Please design the front cross beam of a 330 kg rail cart's welded frame; 12 a year, used outdoors. Below, y runs across the track from its middle and z up from the wheel flanges' tips.

The beam spans y −857 to 887 between the end walls, and z 160 to 315. Deck plates lie on top; the near one, up to y −500, is 5 mm steel and welded on. Two ribs, 4 mm thick, are welded into the beam at y −2 and 42, from its top flange to its lower one. Along a line 28 mm behind the front face it takes M12 lifting eyes at y −828 and 20, M6 screws at −489, −150, 165, 225, 380, 440, 650 and 790, M16 cable glands at −595 and −540, and a 13 mm lashing hole at 860.

On the front face: a 25 mm shaft passes at y −665, z 240, its bearing held by two M14 bolts 99 apart vertically. A guide bar hangs on M10 bolts at y 330 and 635, z 247, and must shift 15 mm each way. Skirt screws, M6, sit at z 173, y −705, −585, −85 and 415. Allow 1,650 N at mid-span.

The beam is long, lightly loaded and full of holes, so I make it a channel, laser-cut and folded from 3 mm S235, then welded in and powder-coated. It is 155 mm high with 50 mm flanges and opens inward, so that nuts can be reached from behind.

At mid-span 1,650 N gives 1,650 × 1.744 / 4 = 720 N m. Even through a 14.8 mm hole in the top flange the stress stays under 30 MPa.

The middle eye also bends the flange itself, 22 mm from the bend. Alone, the flange would yield: 1,650 N × 22 mm = 36,300 N mm on some 63 mm of its length gives 36,300 / (63 × 3² / 6) = 380 MPa, against 235. So nothing may be lifted by this eye until the two ribs beside it are welded in. Across the 40 mm between them the flange takes 1,650 × 40 / 8 = 8,250 N mm, which is about 180 MPa beside the hole. At the near eye the welded deck backs the flange.

Three millimetres hold less than two turns of an M12 thread. The eye holes are therefore 14.8 mm and the M6 holes 8 mm, to seat the pilots of weld nuts. The shaft's hole is 40 mm and leaves 7.5 mm all round; the bearing's bolts get 15 mm holes.

The guide bar's two holes are slots, 11 mm wide with 30 mm between their end centres, which gives the 15 mm of shift each way. The gland holes are 18 mm, because the glands screw into the deck above and only pass through here.

CAD program (FreeCAD, mm):

```python
"""Front beam."""

import FreeCAD as App
import Part
from FreeCAD import Vector

HALF_X, NEAR_Y, FAR_Y = 410, -860, 890
DECK_Z = 320
DECK_T = 5
BEAM_TOP, BEAM_LOW, BEAM_T, BEAM_FLANGE = DECK_Z - DECK_T, 160, 3, 50
FLANGE_X = 382  # line of the holes in the beams' top flanges
EYE_YS = (-828, 20)
GLAND_YS = (-595, -540)
CORNER_W = 60
TREAD_SCREW_YS = (-489, -150, 165, 225, 380, 790)
SKIRT_SEAM = -661
SKIRT_END = 490
SKIRT_SCREW_Z = 173
SKIRT_RETURN_SCREW_Y = -705
SKIRT_SCREW_STEP = 500
SKIRT_MID = (SKIRT_END + SKIRT_SEAM + 1) / 2
SKIRT_SCREW_YS = (SKIRT_RETURN_SCREW_Y, SKIRT_MID - SKIRT_SCREW_STEP, SKIRT_MID, SKIRT_MID + SKIRT_SCREW_STEP)
ROAD_Y = -665
ROAD_Z = 240
ROAD_SHAFT_D = 25
ROAD_BOLTS = 99
GUIDE_Z = 247
GUIDE_BOLT_YS = (330, 635)
GUIDE_SHIFT = 15
BOX_X = 295
BOX_Y = 545
BOX_FEET = (87, 105)
UP = (0, 0, 1)
FORE = (1, 0, 0)
SIDES = (1, -1)
WELD_NUT = {6: (8, 0.75, 11, 5), 8: (10.5, 0.9, 14, 6.5), 10: (12.5, 1.15, 17, 8), 12: (14.8, 1.4, 19, 10)}  # DIN 929: pilot, its depth, flats, height


def block(inset, r):
    """The beam's envelope, drawn in by inset at the web and flanges, with radius r along the web."""
    length = FAR_Y - NEAR_Y - 2 * BEAM_T
    box = Part.makeBox(BEAM_FLANGE - inset, length, BEAM_TOP - BEAM_LOW - 2 * inset,
                       Vector(-BEAM_FLANGE, NEAR_Y + BEAM_T, BEAM_LOW + inset))
    bends = [e for e in box.Edges if abs(e.CenterOfMass.x + inset) < 1e-3 and abs(e.Length - length) < 1e-3]
    return box.makeFillet(r, bends)


def bore(d, depth, points, way=UP):
    """Holes into the face that looks along way."""
    return [Part.makeCylinder(d / 2, depth, Vector(*p), Vector(*way) * -1) for p in points]


def slot(y, z, spacing, d, depth):
    """A slot along y into the web, spacing between its end centres."""
    a, b, r = y - spacing / 2, y + spacing / 2, d / 2
    wire = Part.Wire([
        Part.LineSegment(Vector(0, a, z - r), Vector(0, b, z - r)).toShape(),
        Part.Arc(Vector(0, b, z - r), Vector(0, b + r, z), Vector(0, b, z + r)).toShape(),
        Part.LineSegment(Vector(0, b, z + r), Vector(0, a, z + r)).toShape(),
        Part.Arc(Vector(0, a, z + r), Vector(0, a - r, z), Vector(0, a, z - r)).toShape(),
    ])
    return Part.Face(wire).extrude(Vector(-depth, 0, 0))


web, way, x = 0, FORE, FLANGE_X - HALF_X
beam = block(0, 2 * BEAM_T).cut(block(BEAM_T, BEAM_T))

holes = bore(ROAD_SHAFT_D + 15, BEAM_T, [(web, ROAD_Y, ROAD_Z)], way)
holes += bore(15, BEAM_T, [(web, ROAD_Y, ROAD_Z + s * ROAD_BOLTS / 2) for s in SIDES], way)
holes += bore(WELD_NUT[6][0], BEAM_T, [(web, y, SKIRT_SCREW_Z) for y in SKIRT_SCREW_YS], way)
holes += bore(WELD_NUT[12][0], BEAM_T, [(x, y, BEAM_TOP) for y in EYE_YS])
holes += bore(WELD_NUT[6][0], BEAM_T, [(x, y, BEAM_TOP) for y in TREAD_SCREW_YS])
holes += bore(13, BEAM_T, [(x, FAR_Y - CORNER_W / 2, BEAM_TOP)])
holes += bore(18, BEAM_T, [(x, y, BEAM_TOP) for y in GLAND_YS])
holes += bore(WELD_NUT[6][0], BEAM_T, [(BOX_X + BOX_FEET[0] - HALF_X, BOX_Y + s * BOX_FEET[1], BEAM_TOP) for s in SIDES])
holes += [slot(y, GUIDE_Z, 2 * GUIDE_SHIFT, 11, BEAM_T) for y in GUIDE_BOLT_YS]

result = beam.cut(holes)
Part.show(result)
```
